The landing frame of a 167 kg spraying drone has two upright hoops of 28 mm aluminium tube, with their axes 700 mm apart. Four straight members join them for good: two between the legs, and two between the level tops.

- At every joint the member meets the hoop's tube at a right angle, axis to axis.
- The worst-loaded position is at the top. The airframe rests there on two clamps, 125 mm either side of the member's middle. At a 2 g touchdown each clamp presses with 460 N. The clamps will be bored to suit.
- The frame has no springs.
- It stands in mud, fertiliser and pesticide.
- One shape should serve all four places. 200 a year.

For a permanent joint to aluminium tube I choose 6061 tube, TIG-welded. Taken as simply supported, the member bends with 460 N x 225 mm = 104 N m. A tube of 25 x 3 mm has a section modulus of 1,022 mm³, so the middle sees 101 MPa, well within T6. If the hoops hold its ends rigidly, the welds see about 69 MPa. That matters more, since welding softens the metal there.

The tube is sawn and both ends are notched with a 28 mm cut, so they sit round the hoop without a wide gap to fill. The tips of each notch stop 8 mm short of the hoop's axis. A 3 mm hole, 60 mm from one hoop's axis, lets hot air out while the last joint is closed. Left open, it would also let fertiliser in, which eats the tube from inside where nobody sees it. So once the welds have cooled, the hole is cleaned and filled with polysulphide sealant through the full 3 mm of the wall. The model below shows the tube as it goes to the welder, with the hole open.

Legs and tops are the same tube at the same spacing, so one notched length fits all four places.

The part in build123d (millimetres):

```python
"""Side rail. Also the two top rails, which span the same hoops."""

from build123d import *

CLEAR = {3: 3.4, 4: 4.5, 5: 5.5, 6: 6.6}
HOOP_D = 28
HOOP_X = 350
LEG_Y = 500
TUBE_WALL = 2
RAIL_D = 25
TIE_D = 16
CRADLE_D = 22
LOADED_WALL = 3
EAR, TIE_EAR, VENT_D, VENT_AT = 8, 12, 3, 60  # a notched tube stops this far from its mate's axis


def rod(d, start, end, mode=Mode.ADD):
    """A round bar, or a hole, between two points of the part in hand."""
    way = Vector(end) - Vector(start)
    add(Solid.make_cylinder(d / 2, way.length, Plane(start, z_dir=way)), mode=mode)


def bore(d, start, end):
    rod(d, start, end, Mode.SUBTRACT)


def both(v):
    return -v, v


RAILS = {
    "side": (RAIL_D, LOADED_WALL, HOOP_X, HOOP_D, EAR),
    "cross": (RAIL_D, TUBE_WALL, LEG_Y, HOOP_D, EAR),
    "tie": (TIE_D, TUBE_WALL, LEG_Y, HOOP_D, TIE_EAR),
    "cradle": (CRADLE_D, LOADED_WALL, LEG_Y, RAIL_D, EAR),
}


def rail(d, wall, half, mate, ear, holes=()):
    """A tube along x, notched at both ends for mates that run along z, and vented for welding."""
    with BuildPart() as tube:
        with BuildSketch(Plane.YZ):
            Circle(d / 2)
            Circle(d / 2 - wall, mode=Mode.SUBTRACT)
        extrude(amount=half - ear, both=True)
        for x in both(half):
            bore(mate, (x, 0, -d), (x, 0, d))
        for start, end in holes:
            bore(CLEAR[5], start, end)
        if not holes:
            bore(VENT_D, (half - VENT_AT, 0, 0), (half - VENT_AT, 0, d))  # filled with sealant once the welds have cooled
    return tube.part


result = rail(*RAILS["side"])
```
